A small frameless motor needs a carrier that fixes it to a strain-wave reducer in a robot wrist, 1500 a year. From the reducer's rear face, which is 64 mm across with a 48 mm locating bore 3.5 mm deep and nine M2 threads on a 58.2 mm circle, the first at 20°, the neighbours follow rearward: a 16 × 22 × 3 shaft seal from −2 to 1 mm, a 0.6 mm wave washer, a 26 mm bearing from 2.5 to 7.5 mm, and a 50 × 14 mm stator from 12.5 mm with 4 mm windings at each end. A 50.05 mm end plate plugs in from 31.5 to 38 mm, with three radial M2.5 threads at 34.75 mm, at 60°, 180° and 300°. The motor's leads, already carrying a 12 × 8 mm plug, leave at 28.5 mm and 120°. The carrier takes 1 N m of motor reaction and leads away the heat.

Rotor and stator must run true to the reducer, so pilot, seal bore, bearing seat and stator bore belong to one turned piece. I use 6061-T6, which also carries heat to the reducer, and anodise it.

A 3 mm flange takes the nine M2 screws. Each sees only 1 / (9 × 0.0291) = 3.8 N from the motor. The front bearing can slide in its seat against the wave washer.

The stator is bonded in a 50.06 mm bore against a shoulder. The sleeve is 54 mm across, leaving about 2 mm of wall. It runs on to 38 mm, where the same bore receives the end plate, held by three countersunk screws.

A 7 mm hole lets the leads out. From it a 3 mm slot runs to the open end, so the wires slide in sideways while their plug stays outside. Without the slot, a 12 mm plug could not pass the hole.

The part in CadQuery (millimetres):

```python
"""Wrist motor carrier."""

from math import cos, radians, sin
import cadquery as cq

CLOSE_FIT = 0.005
GLUE_GAP = 0.03
LEAD_IN = 0.5
M2_CLEAR = 2.4
M2_5_CLEAR, M2_5_SUNK = 2.9, 5.6
HEAD_SINK = 0.2
MOTOR_LEAD = 120
POSTS = (60, 180, 300)
WAVE_GAP = 0.6
WINDING_GAP = 1
SPLINE_PILOT = 3.5

bearing_seat, bearing_width = 13, 5
input_seal = (11, 3)
carrier_wall, carrier_flange = 2, 3
plate_spigot = 6.5
lead_hole, lead_slot = 7, 3  # lead_hole is a diameter
gear_body = 32
pilot = 24
carrier_circle, carrier_screws = 29.1, 9
stator, stack, winding = 25, 14, 4

# z = 0 on the reducer's rear face, and z runs rearward
carrier_radius = stator + carrier_wall
bearing_at = input_seal[1] - 0.5
washer_at = bearing_at - WAVE_GAP
floor_at = bearing_at + bearing_width
stack_at = floor_at + WINDING_GAP + winding
leads_at = stack_at + stack + winding / 2
plate_at = stack_at + stack + winding + WINDING_GAP
end = plate_at + plate_spigot


def broken(corners):
    """A closed profile; a third number at a corner is its chamfer."""
    points = []
    for before, corner, after in zip([corners[-1], *corners], corners, [*corners[1:], corners[0]]):
        at = cq.Vector(*corner[:2])
        cuts = [at + (cq.Vector(*other[:2]) - at).normalized() * corner[2] for other in (before, after)] if corner[2:] else [at]
        points += [(round(p.x, 4), round(p.y, 4)) for p in cuts]
    return points


def from_outside(radius, z, angle):
    """A workplane that touches the carrier's wall, for what goes in toward the axis."""
    out = cq.Vector(cos(radians(angle)), sin(radians(angle)), 0)
    return cq.Workplane(cq.Plane(out * radius + cq.Vector(0, 0, z), cq.Vector(0, 0, 1), out))


bore, step, seal, nose = stator + GLUE_GAP, stator - 1, input_seal[0], 0.5 - SPLINE_PILOT
carrier_profile = [
    (seal, nose, 0.3), (pilot - CLOSE_FIT, nose, LEAD_IN), (pilot - CLOSE_FIT, 0),
    (gear_body - 0.2, 0, 0.3), (gear_body - 0.2, carrier_flange),
    (carrier_radius, carrier_flange), (carrier_radius, end),
    (bore, end, LEAD_IN), (bore, stack_at), (step, stack_at), (step, floor_at),
    (bearing_seat + CLOSE_FIT, floor_at, LEAD_IN), (bearing_seat + CLOSE_FIT, washer_at), (seal, washer_at, 0.3),
]

part = cq.Workplane("XZ").polyline(broken(carrier_profile)).close().revolve(360, (0, 0, 0), (0, 1, 0))

# Screws into the reducer
part = part.cut(
    cq.Workplane("XY")
    .polarArray(carrier_circle, 180 / carrier_screws, 360, carrier_screws)
    .circle(M2_CLEAR / 2)
    .extrude(carrier_flange + 0.5)
)

# Countersunk screws into the plate's spigot
for angle in POSTS:
    part = (
        part.copyWorkplane(from_outside(carrier_radius, plate_at + plate_spigot / 2, angle))
        .pushPoints([(0, 0)])
        .cskHole(M2_5_CLEAR, M2_5_SUNK + 2 * HEAD_SINK, 90, depth=carrier_wall + 1)
    )

part = (
    part.copyWorkplane(from_outside(carrier_radius, leads_at, MOTOR_LEAD))
    .pushPoints([(0, 0)])
    .hole(lead_hole, carrier_wall + 2)
)

# the stator's leads slide down this slot with their plug on
slot = (
    cq.Workplane("XY")
    .box(4 * carrier_wall, lead_slot, end, centered=(True, True, False))
    .translate((stator, 0, leads_at))
    .rotate((0, 0, 0), (0, 0, 1), MOTOR_LEAD)
)

result = part.cut(slot)
```
